- Closes the left side of a robot's upper arm at the elbow. Under it are the screws of the elbow drive and a pin hole for setting its zero, so it comes off for service.
- Datum: shoulder axis and the arm's middle plane, arm upright; x forward, y left, z up. The elbow axis is at x 0, z 445.
- Seat on the casting: y 84. M4 threads at (x, z) = (62, 445), (-62, 445), (-70, 299), (31, 236), (43, 335).
- The casting's raised edge below is an arc of radius 263 mm about x 103, z 478.
- The outside must run on from the arm's skin: 103 mm from the middle plane at the elbow, 96 mm at z 240.
- Twelve screw heads round the elbow axis, out to 31 mm radius, stand up to y 94.
- 1,000 a year, white, indoors; knocks only.

The shape is a shallow curved dish, 19 mm deep at the elbow and about 12 mm at its lower end. I mould it in white PC-ABS, which survives knocks and needs no paint to match the arm.

With a 2.5 mm wall the inside is 100.5 mm from the middle plane at the axis and about 5 mm clear of the outermost screw heads, so the dish needs no bulge there. Its lower edge follows the casting's arc with a gap of 0.4 mm, which hides small errors in the painted casting. The rim is drafted 1.5°.

Five tapered wells bring the screw heads down to the seat. There they clamp 2.5 mm of plastic flat on the metal. All wells point the same way as the mould opens, so two plates are enough.

The model, in CadQuery:

```python
"""Left elbow cover."""

import math
import cadquery as cq

FAR = 700
DRAFT = 1.5
CLEARANCE = 4.5
CAP_HEAD = 7  # ISO 4762: head

COVER_WALL, COVER_GAP = 2.5, 0.4
ARM_LENGTH = 445
ARM_ROWS = ((-8, -86, -84, -76, 64, 72, 75, 46, 55, 58), (40, -88, -86, -78, 59, 67, 70, 46, 55, 58), (80, -88, -86, -78, 47, 55, 58, 46, 55, 58),
            (120, -88, -86, -78, 38, 45, 48, 50, 57, 60), (160, -89, -86, -78, 34, 42, 45, 61, 70, 73), (200, -91, -87, -77, 34, 40, 43, 76, 85, 88),
            (240, -88, -84, -74, 35, 41, 44, 85, 93, 96), (300, -83, -79, -70, 39, 45, 49, 87, 96, 101), (370, -78, -74, -66, 50, 57, 61, 88, 97, 103),
            (420, -75, -71, -63, 60, 68, 72, 88, 97, 103), (ARM_LENGTH, -74, -70, -62, 62, 70, 74, 88, 97, 103))
ELBOW_COVER_Y, ELBOW_COVER_EDGE = 84, (103, 478, 263)
ELBOW_COVER_SCREWS = [(62, ARM_LENGTH), (-62, ARM_LENGTH), (-70, 299), (31, 236), (43, 335)]


def drill(body, profile):
    """The same revolved profile at all the screws."""
    shape = cq.Workplane("XY").polyline(profile).close().revolve(360, (0, 0, 0), (0, 1, 0))
    for x, z in ELBOW_COVER_SCREWS:
        body = body.cut(shape.translate((x, ELBOW_COVER_Y, z)))
    return body


def bow(a, heading_a, b, heading_b):
    """Control points of the arc-like curve that leaves a and reaches b at these headings."""
    ta, tb = (cq.Vector(math.cos(math.radians(h)), math.sin(math.radians(h))) for h in (heading_a, heading_b))
    a, b = cq.Vector(*a), cq.Vector(*b)
    corner = a + ta * ((b - a).cross(tb).z / ta.cross(tb).z)
    half = math.cos(math.radians(heading_b - heading_a) / 2)
    handle = 4 / 3 * half / (1 + half)
    return [a, a + (corner - a) * handle, b + (corner - b) * handle, b]


def section_of(row):
    """A crowned section with blended corners, drafted both ways from the parting at y = 0."""
    def lean(fall, run):
        return 2 * math.degrees(math.atan2(fall, run))
    s, back, b1, b2, f2, f1, front, v1, v2, v3 = row
    crown = lean(v3 - v2, (f2 - b2) / 2)
    knots = [((front, 0), 90 + DRAFT), ((f1, v1), 90 + lean(front - f1, v1) - DRAFT), ((f2, v2), 180 - crown),
             ((b2, v2), 180 + crown), ((b1, v1), 270 - lean(b1 - back, v1) + DRAFT), ((back, 0), 270 - DRAFT)]
    curves = [cq.Edge.makeBezier([cq.Vector(p.x, side * p.y, s) for p in bow(*a, *b)])
              for side in (1, -1) for a, b in zip(knots, knots[1:])]
    return cq.Wire.assembleEdges(curves)


def eased(rows, count=32):
    """Rows at even steps, on curves that pass through the given ones and never overshoot them."""
    rates = [[(v - u) / (b[0] - a[0]) for u, v in zip(a, b)] for a, b in zip(rows, rows[1:])]
    slopes = [rates[0], *([2 * p * q / (p + q) if p * q > 0 else 0 for p, q in zip(a, b)] for a, b in zip(rates, rates[1:])), rates[-1]]
    even = []
    for i in range(count + 1):
        s = rows[0][0] + (rows[-1][0] - rows[0][0]) * i / count
        k = max(j for j in range(len(rates)) if rows[j][0] <= s + 1e-9)
        h = rows[k + 1][0] - rows[k][0]
        t = (s - rows[k][0]) / h
        even.append([(1 + 2 * t) * (1 - t) ** 2 * a + t * (1 - t) ** 2 * h * p + t * t * (3 - 2 * t) * b + t * t * (t - 1) * h * q
                     for a, b, p, q in zip(rows[k], rows[k + 1], slopes[k], slopes[k + 1])])
    return even


def inset(s, back, b1, b2, f2, f1, front, v1, v2, v3, wall):
    """A row a wall further in; its corners stay rounded."""
    least, slip = 1.6 * wall, 0.3 * wall
    return (s, back + wall, b1 + wall, max(b2 + slip, b1 + least), min(f2 - slip, f1 - least), f1 - wall, front - wall,
            min(v1 - slip, v2 - least), v2 - wall, v3 - wall)


def skin(wall=0):
    """The solid through the arm's rows, or the room a wall inside it. The last row is swung half round to close that end."""
    sections = [section_of(row) for row in eased([inset(*row, wall) for row in ARM_ROWS])]
    body = cq.Solid.makeLoft(sections)
    front = cq.Solid.makeBox(FAR, 2 * FAR, 2, cq.Vector(0, -FAR, ARM_LENGTH - 1))
    half = cq.Face.makeFromWires(sections[-1]).intersect(front).Faces()[0]
    end = cq.Solid.revolve(half, 180, cq.Vector(0, 0, ARM_LENGTH), cq.Vector(0, -1, ARM_LENGTH))
    return cq.Workplane(obj=body.fuse(end, glue=True, tol=1e-4))


def cover_field(wall):
    """The part of the skin that the cover takes: all beyond its seat, within its drafted end wall."""
    rise = 40
    x, z, r = ELBOW_COVER_EDGE
    edge = wall + COVER_GAP
    return (
        cq.Workplane("ZX", origin=(x, ELBOW_COVER_Y, z))
        .circle(r - edge)
        .workplane(offset=rise)
        .circle(r - edge - rise * math.tan(math.radians(DRAFT)))
        .loft(ruled=True)
    )


def cover_well(wall=0):
    """The drafted well that a cover's screw sits in, or the boss round it."""
    r, hole = math.ceil(CAP_HEAD + 0.5) / 2 + wall, CLEARANCE / 2
    floor = [(0, -1), (r, -1)] if wall else [(0, -1), (hole, -1), (hole + 0.1, COVER_WALL), (r, COVER_WALL)]
    return [*floor, (r + 0.7, 40), (0, 40)]


cover_outside = drill(skin().intersect(cover_field(0)), cover_well())
cover_room = drill(skin(COVER_WALL).intersect(cover_field(COVER_WALL)), cover_well(0.7 * COVER_WALL))

result = cover_outside.cut(cover_room)
```
